Two battery packs stand side by side on a thin sheet floor, held down by one bar across their tops. An M10 rod rises from the floor between them, and a nut on it pulls the bar down. This piece must let the nut be properly tight without crushing the packs or pulling at the floor.

Heights from the floor:
- Boss that holds the rod: flat top, 25 mm in diameter, at 24 mm.
- Top of the packs: 220 mm.
- Sponge pads between packs and bar: 6 mm thick, to be squeezed to 4.
- Bar: round the rod it has a solid sleeve, 16 mm outside and 11 mm inside, flush with its underside.

The gap between the packs is 100 mm. Nut force up to 10 kN; shocks and damp air. One per robot, 100 a year.

The nut needs a hard stop, so I stand a tube round the rod between boss and bar. Its length sets the squeeze of the pads: the bar's underside must lie at 220 + 4 = 224 mm and the boss ends at 24, which makes 200 mm. The nut's force then runs in a closed loop through rod, tube and boss, and the floor feels only the pads' push.

The section matches the sleeve in the bar, 16 mm outside with a 2.5 mm wall, so the two meet face to face. The 11 mm bore slips over the M10 rod. 10 kN on 106 mm² is 94 MPa, and the tube is too stocky to buckle first: it would yield, at about 25 kN. It is sawn from S235 tube with square ends and zinc plated, since paint on the end faces would settle under the nut.

The part in FreeCAD (millimetres):

```python
"""Clamp post. Stands round the rod, between boss and bar: the nut is tightened against it, and the floor feels only the pads' push. z = 0 is its lower end, on the boss, 24 mm above the floor."""

import FreeCAD as App
import Part
from FreeCAD import Vector

BELLY_Z = 235
BELLY_T = 2
SLEEVE = {8: (14, 2.5), 10: (16, 2.5)}
SHEET_BOSS = (25, 24, 18)  # the boss that holds the rod: diameter, height, depth of its tapped hole
SEAL_SEATED = 4
BATTERY = (180, 360, 220)
FLOOR_Z = BELLY_Z + BELLY_T
BATTERY_TOP = FLOOR_Z + BATTERY[2]
CLAMP_Z = BATTERY_TOP + SEAL_SEATED
CLAMP_POST_L = CLAMP_Z - FLOOR_Z - SHEET_BOSS[1]
bolt = 10
length = CLAMP_POST_L

d, wall = SLEEVE[bolt]
piece = Part.makeCylinder(d / 2, length)
piece = piece.cut(Part.makeCylinder(d / 2 - wall, length + 2, Vector(0, 0, -1)))

result = piece
Part.show(result)
```
